- Needed: 20,000 a year, one in each hand-closed vacuum clamp.
- Job: it joins the clamp's two jaws at the hinge and lets each turn separately.
- Rivets: two, Ø4, at (0, −7) and (0, +7) mm with the clamp shut. This pitch sets how tightly the jaws close.
- Jaws: each holds the link in a slit 2.65 mm wide, cut through an ear of 5 mm radius about the rivet. The slit's floor is 6.5 mm from the rivet's axis.
- Motion: each jaw swings outward by more than 90° on its rivet. The free jaw must not droop noticeably out of plane.
- Load: 1,130 N of tension with the nut fully hand-tight.
- −20 to 150 °C, in clean-room air, wiped with isopropanol. No coating that can flake.

A flat plate in tension is enough, so the link is blanked from 2.5 mm 304 strip. That leaves 0.15 mm of play in the slit: free to turn, yet close enough to guide the jaws.

The plate is 9 mm wide with Ø4.2 holes, so the section beside a hole carries 1,130 / (4.8 × 2.5) = 94 MPa, under half of the yield of soft 304. Each web there is 2.4 mm, less than the strip's thickness. The holes are therefore drilled, both in one jig because their 14 mm pitch sets the closed size.

The round ends reach 5 mm beyond each hole's centre. They lie flush with the ears and turn past the slit's floor at 6.5 mm.

The part in CadQuery (millimetres):

```python
"""Hinge link."""

import cadquery as cq

GAP = 4  # between the halves when they sit on flanges
EAR_R = 5
HINGE_Y = GAP / 2 + EAR_R
RUNNING_HOLE_D = 4.2  # turns freely on the 4 mm rivets
LINK_T = 2.5
LINK_W = 9  # rounded up for the hinge's pull
LINK_PITCH = 2 * HINGE_Y
LINK_END = EAR_R  # beyond each hole's middle

link = (
    cq.Workplane("XY")
    .slot2D(LINK_PITCH + 2 * LINK_END, LINK_W, 90)
    .pushPoints([(0, -HINGE_Y), (0, HINGE_Y)])
    .circle(RUNNING_HOLE_D / 2)
    .extrude(LINK_T / 2, both=True)
)

result = link
```
